- This is the landing skid under the belly of a hand-launched drone of up to 1.1 kg. It touches down at about 10 m/s, sinking at 2 m/s, on grass and stubble.
- Datum: stations run aft from the nose, x from the centre line.
- Belly: thin polycarbonate, flat underneath. The flat's half width is 15 mm at station 95, 27 at 170 and 31 at 220; outside it the flank curves up. Aft of station 238 the belly rises.
- Camera hatch: its opening is 65.8 wide and 48.8 long, centred on station 210, and the hatch lies flush with the flat. It must open with the skid in place and stay at least 2.5 mm off level ground.
- The skid wears and is replaced. No screw may pierce the belly.
- 150 are needed a year.

The hatch sits where a central skid would run, so the skid forks. A stem 8 mm wide starts at station 92 and splits at 148 into two runners, 5 mm wide and centred 36 mm from the middle. Their inner edges lie at 33.5 mm, and the hatch's opening ends at 32.9, so the hatch drops out between them.

The sole is flat and 3 mm below the belly. The upper face follows the belly at 0.2 mm, the thickness of mounting tape, which holds the strip without holes and lets it be peeled off. Under the runners the flank curves away, so they grow taller there. Printing in PA12 powder makes that fitted face directly.

At both ends the sole rises by 2 mm over 8 mm, so that stubble slides under instead of peeling the strip.

The part in build123d (millimetres):

```python
"""Wear strip. The landing skid: a stem under the battery, forking into two runners that keep hatch and window off the ground.

The origin lies under the nose on the centre line: y points forward, so that y = -station, and the sole lies on z = 0.
"""

import functools
import math
from build123d import *

NOSE_LENGTH = 62
POD_LENGTH = 270
POD_HALF_WIDTH = 45.5
PARTING = 40  # height at which canopy and belly meet
SHELL = 0.7  # least wall of the shells, formed from 1 mm sheet
DRAFT = 3.5
GLUE = 0.1  # bond line
KEEL = 3  # the flat bottom stands this high on the wear strip
POD_ROWS = [
    (NOSE_LENGTH, 31, 29.5, 55, 75, 5.5, 8),
    (80, 33.5, 30.5, 61, 78.5, 3.5, 12),
    (95, 35.5, 31, 63.5, 81, KEEL, 15),
    (140, 40, 32.5, 65, 85.5, KEEL, 22),
    (170, 42.5, 33.5, 65, 87, KEEL, 27),
    (195, 44.5, 33, 65, 87, KEEL, 30),
    (220, POD_HALF_WIDTH, 30, 65, 86.5, KEEL, 31),
    (238, POD_HALF_WIDTH, 25.5, 64.5, 85, KEEL, 31),
    (249, 43.5, 22, 62, 83.5, 6, 27),
    (256, 39.5, 19.5, 59, 82.5, 11, 22),
    (262, 33, 18, 56, 81, 18, 16),
    (POD_LENGTH, 20, 15.5, 51, 79.5, 31, 6),
]
STRIP_FROM, STRIP_FORK, STRIP_KNEE, STRIP_TO, STRIP_RAMP = 96, 148, 182, 243, 8  # stations of the front end's centre, fork, knee and rear ends' centres, all ends being round; then the ramps' length
STRIP_W, RUNNER_W, RUNNER_X, STRIP_BOND = 8, 5, 36, 0.2  # its stem, its runners beside the hatch, and its mounting tape


def at(x, station, z):
    return Vector(x, -station, z)


def even(rows, count=48):
    """Rows at even steps, on curves that pass through the given ones and never overshoot them."""
    steps = [math.hypot(b[0] - a[0], max(abs(v - u) for u, v in zip(a[1:], b[1:]))) for a, b in zip(rows, rows[1:])]
    rates = [[(v - u) / h for u, v in zip(a, b)] for a, b, h in zip(rows, rows[1:], steps)]
    slopes = [rates[0], *([2 * p * q / (p + q) if p * q > 0 else 0 for p, q in zip(a, b)] for a, b in zip(rates, rates[1:])), rates[-1]]
    out = []
    for i in range(count):
        run, k = i * sum(steps) / (count - 1), 0
        while k < len(steps) - 1 and run > steps[k]:
            run, k = run - steps[k], k + 1
        t, h = run / steps[k], steps[k]
        out.append([(1 + 2 * t) * (1 - t) ** 2 * a + t * (1 - t) ** 2 * h * p + t * t * (3 - 2 * t) * b + t * t * (t - 1) * h * q
                    for a, b, p, q in zip(rows[k], rows[k + 1], slopes[k], slopes[k + 1])])
    return out


def poles(row, side):
    """Control points of half a section, from the rim to the centre line; side 1 is the canopy, -1 the belly."""
    _, wide, spine, shoulder, top, bottom, keel = row
    lean = math.tan(math.radians(DRAFT))
    if side < 0:
        deep = PARTING - bottom
        return [(wide, PARTING), (wide - 0.3 * deep * lean, PARTING - 0.3 * deep), (wide - deep * lean, PARTING - 0.75 * deep),
                (keel + 0.55 * (wide - keel), bottom), (keel, bottom), (keel / 2, bottom), (0, bottom)]
    high = shoulder - PARTING
    ledge = wide - high * lean - spine
    turn = min(0.55 * min(spine, top - shoulder), 12)
    return [(wide, PARTING), (wide - 0.45 * high * lean, PARTING + 0.45 * high), (spine + 0.9 * ledge + 0.3, shoulder - 0.2 * high),
            (spine + 0.45 * ledge, shoulder), (spine - 0.1, shoulder + 0.7), (spine - 0.5, shoulder + 3),
            (0.93 * spine - 0.7, top - turn), (0.45 * spine, top), (0, top)]


@functools.cache
def sections(side, wall=0.0):
    """(station, control points) along the pod, lying a wall's thickness inside the skin."""
    rows = even(POD_ROWS)
    net = [poles(row, side) for row in rows]
    out = []
    for i, (row, points) in enumerate(zip(rows, net)):
        fore, aft = max(i - 1, 0), min(i + 1, len(rows) - 1)
        inner = []
        for k, (x, z) in enumerate(points):
            if k == 0 or z == points[-1][1]:
                normal = Vector(0, side) if k else Vector(1, 0)
            else:
                normal = side * Vector(points[k + 1][1] - points[k - 1][1], points[k - 1][0] - points[k + 1][0]).normalized()
            taper = normal.dot(Vector(net[aft][k]) - Vector(net[fore][k])) / (rows[aft][0] - rows[fore][0])
            depth = wall * math.hypot(1, taper)
            inner.append((x - depth * normal.X, z - depth * normal.Y))
        out.append((row[0], inner))
    return out


def arch(station, points):
    """The curve from one rim to the other."""
    both = [at(x, station, z) for x, z in points] + [at(-x, station, z) for x, z in points[-2::-1]]
    return Edge.make_bspline(both, [0] * 3 + list(range(len(both) - 2)) + [len(both) - 3] * 3, 3)


def skirted(curve, side, skirt):
    """An arch, carried on past the rim with its draft and closed."""
    flare = skirt * math.tan(math.radians(DRAFT))
    corners = [curve @ 1, curve @ 1 + Vector(-flare, 0, -side * skirt), curve @ 0 + Vector(flare, 0, -side * skirt), curve @ 0]
    return Wire([curve, *(Edge.make_line(p, q) for p, q in zip(corners, corners[1:]))])


@functools.cache
def room(side, wall=SHELL + GLUE, skirt=6):
    """The space inside canopy or belly."""
    return Solid.make_loft([skirted(arch(station, points), side, skirt) for station, points in sections(side, wall)])


with BuildPart() as strip:
    with BuildSketch():
        with Locations((0, -(STRIP_FROM + STRIP_FORK) / 2)):
            SlotCenterToCenter(STRIP_FORK - STRIP_FROM, STRIP_W, rotation=90)
        for side in (1, -1):
            way = [Vector(0, -STRIP_FORK), Vector(side * RUNNER_X, -STRIP_KNEE), Vector(side * RUNNER_X, -STRIP_TO)]
            for a, b in zip(way, way[1:]):
                SlotCenterPoint((a + b) / 2, b, RUNNER_W)
    extrude(amount=4 * KEEL)
    with BuildSketch(Plane.YZ):
        for end, way in ((STRIP_W / 2 - STRIP_FROM, -1), (-RUNNER_W / 2 - STRIP_TO, 1)):
            Polygon(*[(end, 0), (end + way * STRIP_RAMP, 0), (end, KEEL - 1)][::way], align=None)
    extrude(amount=POD_HALF_WIDTH, both=True, mode=Mode.SUBTRACT)
    add(room(-1, -STRIP_BOND), mode=Mode.SUBTRACT)

result = strip.part
```
